A servo motor hangs on the floor of a belt housing and is shifted to tension the belt. Its four M4 × 16 screws come from the motor's side and need something to pull on inside. Sizes are from the motor's axis.

- Screws at ±22.3 mm both ways. They pass the 7 mm motor flange and the 5 mm floor.
- In the floor they run in slots 4.5 wide and 7.5 long overall, for a shift of 1.5 mm either way.
- The housing's side walls stand at ±26, parallel to the slots.
- A pulley flange 38 mm across turns on the motor's axis, from 1 mm above the floor, and moves with the motor.
- The motor must not slip under 250 N of belt pull.
- No spanner reaches inside once the pulley is on.
- 3,000 a year, two for each motor.

Loose nuts would need holding from inside, where no spanner fits. One bar with two threads can't turn, because each screw holds it for the other.

The screws stand 16 − 7 − 5 = 4 mm above the floor, so the bar is 4 mm thick and uses all of that. With so short a thread I want steel, S355, cut by laser, then drilled and tapped and zinc plated.

At 60 mm long it reaches past the outer ends of both slots, even at full shift, and spreads the clamping force on the aluminium floor. At 2 kN a screw and a friction of 0.15, the four screws hold 1,200 N against the 250 asked. Its width of 6.6 mm leaves 0.4 mm to the housing wall.

On the other side its edge would come to 19 mm from the motor's axis, right at the pulley's flange. I cut a shallow arc of 20 mm radius there, for 1 mm of clearance. The bar moves with the motor, so this clearance stays. 5.6 mm of width is left at the middle.

CAD program (FreeCAD, mm):

```python
"""Motor nut bar. Its -X side is relieved for the motor's pulley.

The origin is in the middle of the face that lies on the housing's floor; the motor's axis is at X = -22.3."""

import math
import FreeCAD as App
import Part
from FreeCAD import Vector

NUT_BAR_L, NUT_BAR_W, NUT_BAR_T, NUT_BAR_R, NUT_BAR_RELIEF = 60, 6.6, 4, 1, 20  # bridges two of the motor screws' slots
MOTOR_PCD = 63
MOTOR_BOLTS = MOTOR_PCD * math.cos(math.radians(45))


def grid(pitch_a, pitch_b, count_a=2, count_b=2):
    return [((i - (count_a - 1) / 2) * pitch_a, (k - (count_b - 1) / 2) * pitch_b) for i in range(count_a) for k in range(count_b)]


NUT_BAR_HOLES = grid(0, MOTOR_BOLTS, 1, 2)


def hole(d, depth, top):
    return Part.makeCylinder(d / 2, depth, top - Vector(0, 0, depth))


bar = Part.makeBox(NUT_BAR_W, NUT_BAR_L, NUT_BAR_T, Vector(-NUT_BAR_W / 2, -NUT_BAR_L / 2, 0))
bar = bar.makeFillet(NUT_BAR_R, [e for e in bar.Edges if e.BoundBox.ZLength > NUT_BAR_T / 2])
bar = bar.cut(Part.makeCylinder(NUT_BAR_RELIEF, NUT_BAR_T, Vector(-MOTOR_BOLTS / 2, 0, 0)))
for x, y in NUT_BAR_HOLES:
    bar = bar.cut(hole(4, NUT_BAR_T, Vector(x, y, NUT_BAR_T)))

result = bar
Part.show(result)
```
